Please design the clip that holds a 92 mm fan on a stack of cooling fins, one each side. It must come off by hand with under 25 N, and stay on the fan when that is loose.

Datum: fan axis at the outlet face, x sideways, y up, z toward the inlet.

- Fan: corner holes of 4.4 mm at x = 41.25, y = ±41.25. The front flange runs from z = 20.6 to 25, with a soft pad on it up to z = 26.
- Fins: 0.4 mm thick, 1.95 mm apart, one at y = 0. They start at z = −1 and reach out to x = 47.5. A groove in their side has an undercut lip that slopes from x = 46.6, z = −10.5 to x = 43.5, z = −8.1.
- Pull: 2 N at each hole.
- Room: x up to 55, z up to 28.

It works in warm server air. The yearly need is 80,000.

One piece of wire can be hook, spring and handle at once. I use 1 mm stainless spring wire, formed on a CNC bender with a single 2 mm bend radius, so one tool makes every bend.

Each end goes through a corner hole and finishes in a slanted toe, 2.2 mm out and back, which catches behind the flange and keeps the clip on a loose fan. The wire then crosses the pad, runs back beside the fan and dips between two fins. There a straight length, from 6.9 to 9.9 mm off the axis, bears on the lip. Between the two halves a loop stands out to x = 48.2 for a finger.

Four corners a half are bent otherwise than they sit, which gives the pull. The program draws the clip in place. From hook to loop, the free wire is bent 6° further at the corner at z = 5, 4° less at the one between the fins, 4° further where the seat turns into the loop and 4° less at the loop's outer corner. The stress is 2 N × 32 mm / (π × 1³ / 32) = 650 MPa, moderate for hard spring wire. The release force is to be tested.

The part in CadQuery (millimetres):

```python
"""Fan clip."""

import math
import cadquery as cq

FIN_PITCH = 1.95
FAN_T = 25
FAN_PITCH = 82.5
PAD_T = 1
CLIP_D, CLIP_BEND, CLIP_X, CLIP_HOOK_X, CLIP_HOOK_Z = 1, 2, 47.7, 42.4, 21.3
CLIP_HOOK_Y = 41.6  # outward in its hole, since the hook swings 2 inward when the loop is drawn over the lip
CLIP_TOE = 2.2  # it catches behind the flange and keeps the clip on a loose fan
CLIP_FRONT = FAN_T + PAD_T + CLIP_D / 2 - 0.1  # it presses into the pad
CLIP_SEAT_X, CLIP_SEAT_Y, CLIP_SEAT_Z = 44.05, 10.3, -9.15  # the straight seat bears on the edges of the fins' lips
CLIP_HEEL = 2  # sets the next bend back, clear of its fin
CLIP_KNEE_Y, CLIP_LOOP_Y = 7.5 * FIN_PITCH + 0.1, 2.5 * FIN_PITCH  # the wire passes between two fins
CLIP_HALF = [  # corners from toe to finger loop
    (CLIP_HOOK_X, CLIP_HOOK_Y + CLIP_TOE, CLIP_HOOK_Z - CLIP_TOE),
    (CLIP_HOOK_X, CLIP_HOOK_Y, CLIP_HOOK_Z),
    (FAN_PITCH / 2, CLIP_HOOK_Y, CLIP_FRONT),
    (CLIP_X, CLIP_HOOK_Y, CLIP_FRONT),
    (46.8, 40, 17.5),
    (CLIP_X, CLIP_KNEE_Y, 5),
    (CLIP_SEAT_X, CLIP_KNEE_Y, CLIP_SEAT_Z - CLIP_HEEL),
    (CLIP_SEAT_X, CLIP_SEAT_Y, CLIP_SEAT_Z),
    (CLIP_SEAT_X, CLIP_LOOP_Y, CLIP_SEAT_Z),
    (CLIP_X, CLIP_LOOP_Y, -17.5),
]
CLIP_CORNERS = CLIP_HALF + [(x, -y, z) for x, y, z in reversed(CLIP_HALF)]

corners = [cq.Vector(*c) for c in CLIP_CORNERS]
edges = []
at = corners[0]
for before, corner, after in zip(corners, corners[1:], corners[2:]):
    come, go = (corner - before).normalized(), (after - corner).normalized()
    cut = CLIP_BEND * math.tan(come.getAngle(go) / 2)
    start, end = corner - come * cut, corner + go * cut
    edges.append(cq.Edge.makeLine(at, start))
    edges.append(cq.Edge.makeTangentArc(start, come, end))
    at = end
edges.append(cq.Edge.makeLine(at, corners[-1]))
path = cq.Wire.assembleEdges(edges)

result = (
    cq.Workplane(cq.Plane(origin=corners[0], normal=corners[1] - corners[0]))
    .circle(CLIP_D / 2)
    .sweep(path)
)
```
